- Seals a plastic cable hood on top of a motor frame and protects three wires that pass through the frame.
- Datum: the milled seat, z = 0; x forward from the hood's screw line, y across. The frame starts at x = 2.5; behind that is another casting.
- Hood rim: 1.6 mm wide, 1.0 mm above the seat, enclosing x = 2.6 to 17 and 20 mm across. Two small screws and two plastic hooks hold it, so it can press only lightly.
- Cable: leaves through an arch in the hood's front wall, which opens the rim for 8.9 mm, centred at y = 0. A rubber bush round the cable fills the arch; its flat foot is 0.8 mm above the seat.
- Hooks: 2.6 mm wide at y = ±6.9, moving within x = 11.8 to 15.5.
- Earth terminal: 5.5 mm ring on bare metal at x = 7.1, y = 4.8, its neck pointing forward.
- Wire opening: a slot 4 mm wide along x and 7 long, centred at x = 5.9, y = -3.2, through 3.3 to 4.2 mm of metal. Three 1.5 mm wires lie side by side at x = 5.55.
- Hosed down. 20,000 a year.

A flat gasket squeezed all over would lift the light plastic hood. So the sheet is 0.8 mm thick and stays 0.2 mm clear of the rim. Only a bead 0.8 mm wide and 0.5 mm high, along the middle of the rim, is squeezed, by 0.3 mm. Under the cable's bush, whose foot lies level with the top of the sheet, the overlap is the bead's full 0.5 mm, shared between bead and bush. I estimate about 50 N in all, to be tested.

The sheet starts at x = 2.6, so the seal lies wholly on the frame and never crosses the joint to the next casting. Inside the bead it has openings for the two hooks and for the earth terminal, which must touch metal.

A sleeve hangs from the sheet and fills the top 3.3 mm of the frame's slot. Its inner slot is 1.5 mm wide and takes the three wires in a row, with at least 0.9 mm of rubber between them and the milled edge. Sheet, bead and sleeve in one piece call for moulding, in nitrile rubber.

The part in build123d (millimetres):

```python
"""Hood gasket. A sheet with a soft bead under the hood's rim, openings for earth lug and hooks, and a sleeve that leads the phase cores through the frame. z = 0 lies on the seat."""

from build123d import *

Z_WINDOW, WINDOW_W, WINDOW_FROM, WINDOW_TO = -54.6, 4, -4.7, -1.7  # way for the phase cores
Z_EARTH = -53.4
EARTH_X = 4.8
LAM_T, LAMS = 0.5, 56
STACK = LAM_T * LAMS
Z_STACK = -20  # its front face
CHEEK_H = 5.2
RING_T = 1
Z_RING = Z_STACK - STACK - CHEEK_H
CORE_D = 1.5  # the power lead's cores, 0.5 mm2
Z_CORES = Z_RING - RING_T - CORE_D / 2
OUTLET_W = 20
Z_HOOD = -60.5
HOOD_FRONT = 17
HOOD_WALL = 1.6
EAR_FRONT = 2.6
HOOD_ROOM = (EAR_FRONT + HOOD_WALL, HOOD_FRONT - HOOD_WALL)
SEAT_R = 2
HOOK_T = 2.4
HOOK_FROM = 5.6
HOOK_TO = 8.2
TOE_L = 1.1
T_NECK = (HOOD_ROOM[1] - HOOK_T - TOE_L - 0.1, HOOD_ROOM[1] + 0.1)
HOOD_GASKET_T, BEAD_H, BEAD_W = 0.8, 0.5, 0.8  # only the bead is squeezed, by 0.3, with about 50 N in all
SLEEVE_L = 3.3  # lines the way for the phase cores


def rounded(long, wide, r, *places):
    with BuildSketch() as s:
        with Locations(*(places or [(0, 0)])):
            RectangleRounded(long, wide, r)
    return s.sketch


T_MIDDLE = sum(T_NECK) / 2

rear, front, wide = EAR_FRONT, HOOD_FRONT - 0.2, OUTLET_W - 0.4
middle, window_y = (EAR_FRONT + HOOD_FRONT) / 2, (WINDOW_FROM + WINDOW_TO) / 2
with BuildPart() as p:
    with BuildSketch():
        add(rounded(front - rear, wide, SEAT_R - 0.2, ((rear + front) / 2, 0)))
        add(rounded(T_NECK[1] - T_NECK[0], HOOK_TO - HOOK_FROM + 0.4, 0.4, *[(T_MIDDLE, s * (HOOK_FROM + HOOK_TO) / 2) for s in (-1, 1)]), mode=Mode.SUBTRACT)
        with Locations((Z_EARTH - Z_HOOD + 1.5, EARTH_X)):
            SlotCenterToCenter(3, 5.8, mode=Mode.SUBTRACT)
    extrude(amount=HOOD_GASKET_T)
    with BuildSketch(Plane.XY.offset(HOOD_GASKET_T)):
        for grow, mode in ((BEAD_W, Mode.ADD), (-BEAD_W, Mode.SUBTRACT)):
            add(rounded(HOOD_FRONT - EAR_FRONT - HOOD_WALL + grow, OUTLET_W - HOOD_WALL + grow, 1.2 + grow / 2, (middle, 0)), mode=mode)
    extrude(amount=BEAD_H)
    fillet(p.edges().group_by(Axis.Z)[-1], 0.3)
    with BuildSketch(), Locations((Z_WINDOW - Z_HOOD, window_y)):
        SlotCenterToCenter(WINDOW_TO - WINDOW_FROM, WINDOW_W, rotation=90)
    extrude(amount=-SLEEVE_L)
    with BuildSketch(), Locations((Z_CORES - Z_HOOD, window_y)):
        SlotCenterToCenter(WINDOW_TO - WINDOW_FROM, CORE_D, rotation=90)
    extrude(amount=SLEEVE_L, both=True, mode=Mode.SUBTRACT)

result = p.part
```
